This part links a lead screw to the engraver table above it. The screw's axis lies 22 mm below the table's underside. Two M6 screws with 12 mm washers go up into a table slot that runs across the lead screw.

It holds two brass nuts, each with a 22 mm flange that has flats 13 mm apart and is 3.5 mm thick, and a 10.2 mm barrel; overall length 16 mm. One nut is fixed by two 2.9 x 9.5 tapping screws, 16 mm apart. The other must slide without turning. A spring between them, 12.8 mm across and 16 mm long when fitted, pushes it away with 24 N to take up slack.

In a cut the screw pushes with 20 N, and with 118 N if the table jams. 3,000 a year, used indoors.

Both nuts have flats, so oval pockets can keep them from turning with no extra parts. A mould needs a slide at each end for the pockets, but makes them oval as easily as round, and I use ABS.

The seat is 34 mm long. The fixed nut sits in a pocket 6 mm deep against a 6 mm wall, which is the depth its tapping screws reach past the flange. The pocket on the other side is 22 mm deep and takes the spring and the sliding flange, 19.5 mm together, with 2.5 mm left over. Both pockets have 0.4 mm of play at their floors and open slightly outwards for draft.

With the flats lying level, a body 28 mm wide that reaches 9.5 mm below the axis leaves about 2.6 mm of wall beside and below the pockets, and 1.7 mm at the chamfered lower corners. Above them it is cored out from the table's face. A 4 mm flange takes the M6 screws 41 mm apart, at mid-length, so that push and pull load them alike.

The model, in OpenSCAD:

```openscad
// Nut seat. The lead screw's axis is the z axis, y points up, and the table's underside is at y = 22; the fixed nut goes in at z = 34.

$fn = 96;

M6_CLEAR = 6.6;
WALL = 2.5;
RIB = 2;
DRAFT = 1;
CORE_DRAFT = 0.6;  // degrees, of pockets and holes
ROOT = 1;  // radius at a pocket's floor
POCKET_CORNER = 1.5;
BLOCK_CENTRE = 22;  // from the table's underside to the lead screw's axis
BLOCK_W = 28;
BLOCK_FLANGE_W = 54;
BLOCK_FLANGE_T = 4;
BLOCK_HOLES = 41;
BLOCK_ROUND = 5;  // radius of the lower corners
SEAT_L = 34;
SEAT_BELOW = 9.5;
SEAT_CHAMFER = 5;
NUT_FLANGE_D = 22;
NUT_FLATS = 13;
NUT_BARREL_D = 10.2;
NUT_HOLES = 16;
NUT_PLAY = 0.4;  // of the pockets, at their floors
NUT_SUNK = 6;
NUT_WALL = 6;  // between the two pockets
NUT_WALL_PIN = 2.4;  // these core that wall where it meets the outer ones
NUT_WALL_PINS = [15, 10];  // their grid, along the flats and across them
NUT_PILOT = 2.4;  // for 2.9 tapping screws
SIDES = [-1, 1];
eps = 0.01;

// How far a drafted face moves aside over its height.
function lean(height, degrees = CORE_DRAFT) = height * tan(degrees);

function both_sides(half) =
    concat(half, [for (i = [len(half) - 1 : -1 : 0]) [-half[i][0], half[i][1]]]);

// A drafted rectangular room above z = 0, its mouth, with a rounded floor at the far end.
module cored(w, h, depth) {
    centre = POCKET_CORNER - lean(depth - ROOT) - ROOT / cos(CORE_DRAFT);
    steps = 16;
    hull()
        for (x = SIDES, y = SIDES)
            translate([x * (w / 2 - POCKET_CORNER), y * (h / 2 - POCKET_CORNER), 0])
                rotate_extrude()
                    polygon(concat(
                        [[0, -eps], [POCKET_CORNER + lean(eps), -eps]],
                        [for (i = [0 : steps])
                            let (a = CORE_DRAFT + (90 - CORE_DRAFT) * i / steps)
                            [centre + ROOT * cos(a), depth - ROOT + ROOT * sin(a)]],
                        [[0, depth]]));
}

// A drafted round room above z = 0, where it is d across; open at both ends.
module cored_bore(d, depth) {
    translate([0, 0, -eps])
        cylinder(h = depth + 2 * eps, r1 = d / 2 - lean(eps), r2 = d / 2 + lean(depth + eps));
}

// A drafted hole under z = 0; it is d across at its mouth.
module pin_hole(d, depth) {
    translate([0, 0, -depth])
        cylinder(h = depth + eps, r1 = d / 2 - lean(depth), r2 = d / 2 + lean(eps));
}

// A drafted round room with two flats, from its floor at z = 0 up to its mouth.
module oval(d, flats, depth) {
    h = depth + eps;
    intersection() {
        cylinder(h = h, r1 = d / 2, r2 = d / 2 + lean(h));
        rotate([90, 0, 90])
            linear_extrude(2 * d, center = true)
                polygon(both_sides([[flats / 2, 0], [flats / 2 + lean(h), h]]));
    }
}

// Drafted from the table's face, at the top.
module block_section(below, corner) {
    top = BLOCK_CENTRE;
    side = BLOCK_W / 2;
    flange = BLOCK_CENTRE - BLOCK_FLANGE_T;
    over = top + 2 * BLOCK_ROUND;  // keeps the rounding off the table's face
    offset(r = -ROOT / 2) offset(delta = ROOT / 2) {
        intersection() {
            offset(r = BLOCK_ROUND) offset(delta = -BLOCK_ROUND)
                polygon(both_sides([
                    [side - corner, -below],
                    [side - lean(below - corner, DRAFT), corner - below],
                    [side + lean(over, DRAFT), over]]));
            translate([-BLOCK_W, -below - 1])
                square([2 * BLOCK_W, top + below + 1]);
        }
        polygon(both_sides([
            [BLOCK_FLANGE_W / 2 - lean(BLOCK_FLANGE_T, DRAFT), flange],
            [BLOCK_FLANGE_W / 2, top]]));
    }
}

// Two rooms under the table's face, with a rib between them.
module block_pockets(length, floor_y) {
    cell = (length - 2 * WALL - RIB) / 2;
    for (side = SIDES)
        translate([0, BLOCK_CENTRE, length / 2 + side * (cell + RIB) / 2])
            rotate([90, 0, 0])
                cored(BLOCK_W - 2 * WALL, cell, BLOCK_CENTRE - floor_y);
}

module flange_holes(z) {
    for (side = SIDES)
        translate([side * BLOCK_HOLES / 2, BLOCK_CENTRE - BLOCK_FLANGE_T, z])
            rotate([-90, 0, 0])
                cored_bore(M6_CLEAR, BLOCK_FLANGE_T);
}

// Two drafted oval pockets and the wall between them: the fixed nut goes in at the top, and the sprung one from the far side.
module nut_pockets(length, sunk) {
    d = NUT_FLANGE_D + NUT_PLAY;
    flats = NUT_FLATS + NUT_PLAY;
    translate([0, 0, length - sunk]) {
        oval(d, flats, sunk);
        translate([0, 0, -NUT_WALL]) {
            mirror([0, 0, 1])
                oval(d, flats, length - sunk - NUT_WALL);
            cored_bore(NUT_BARREL_D + NUT_PLAY, NUT_WALL);
        }
        for (x = SIDES, y = SIDES)
            translate([x * NUT_WALL_PINS[0] / 2, y * NUT_WALL_PINS[1] / 2, 0])
                pin_hole(NUT_WALL_PIN, NUT_WALL - RIB);
        for (x = SIDES)
            translate([x * NUT_HOLES / 2, 0, 0])
                pin_hole(NUT_PILOT, NUT_WALL + eps);
    }
}

difference() {
    linear_extrude(SEAT_L)
        block_section(SEAT_BELOW, SEAT_CHAMFER);
    block_pockets(SEAT_L, SEAT_BELOW);
    nut_pockets(SEAT_L, NUT_SUNK);
    flange_holes(SEAT_L / 2);
}
```
